Two satellite receivers with compasses stand on thin masts at a drone's nose. Each mast needs a foot: 800 a year.

The mast is a 5 mm steel rod whose lower end stands 20 mm above the body plate, which is the datum. It carries 45 g with its underside 160 mm up. The rod has a flat, 0.5 mm deep, centred 3.5 mm above its lower end; the flat must fix the compass's heading, midway between two of the plate's screw holes. The plate has four 3.4 mm holes on a 21 mm circle, used with M3 button-head screws.

Rotors shake the body at 36 to 46 times a second, so the foot should hold the rod firmly over a good length. The mast must come out for repair without disturbing the plate. Nothing magnetic in the foot, please, beyond small screws. It stands in rain and spray.

Play at the foot would be multiplied at the receiver, so the rod sits 18 mm deep in a 5.1 mm socket, more than three times its diameter. The foot is turned from 6061, which is not magnetic, and anodised.

The socket's floor is 20 mm above the plate. A stem 14 mm across carries it and narrows to 9 mm at the top, 38 mm up, where the load is least. The flange is 29 mm across and 2.5 mm thick; the M3 heads just clear the stem and lie fully on the flange.

An M3 set screw enters 23 mm up, where the stem still has its full width for the thread. It presses on the rod's flat, which turns the compass to its heading, takes up the play and lets the mast out again. It sits midway between two flange screws, as the heading asks, and there a hex key has a free path.

The model, in CadQuery:

```python
"""Mast foot."""

import cadquery as cq

CLEAR = {3: 3.4, 4: 4.5, 5: 5.5, 6: 6.6}
MAST_D = 5
MAST_FOOT_H = 38
MAST_SOCKET = 18
MAST_PCD = 21
MAST_SEAT_D = MAST_D + 0.1
MAST_SCREW_Z = 3

MAST_FOOT_OUTSIDE = [(14.5, 0), (14.5, 2.5), (7, 2.5), (7, 24), (4.5, MAST_FOOT_H)]

seat = MAST_FOOT_H - MAST_SOCKET
foot = (
    cq.Workplane("XZ")
    .polyline(MAST_FOOT_OUTSIDE + [(MAST_SEAT_D / 2, MAST_FOOT_H), (MAST_SEAT_D / 2, seat), (0, seat), (0, 0)])
    .close()
    .revolve(360, (0, 0, 0), (0, 1, 0))
)
screw_holes = (
    cq.Workplane("XY")
    .polarArray(MAST_PCD / 2, 0, 360, 4)
    .circle(CLEAR[3] / 2)
    .extrude(MAST_FOOT_OUTSIDE[1][1])
)
mast_screw = (
    cq.Workplane("YZ", origin=(0, 0, seat + MAST_SCREW_Z))
    .circle(3 / 2)
    .extrude(MAST_FOOT_OUTSIDE[2][0])
    .rotate((0, 0, 0), (0, 0, 1), 45)
)

result = foot.cut(screw_holes).cut(mast_screw)
```
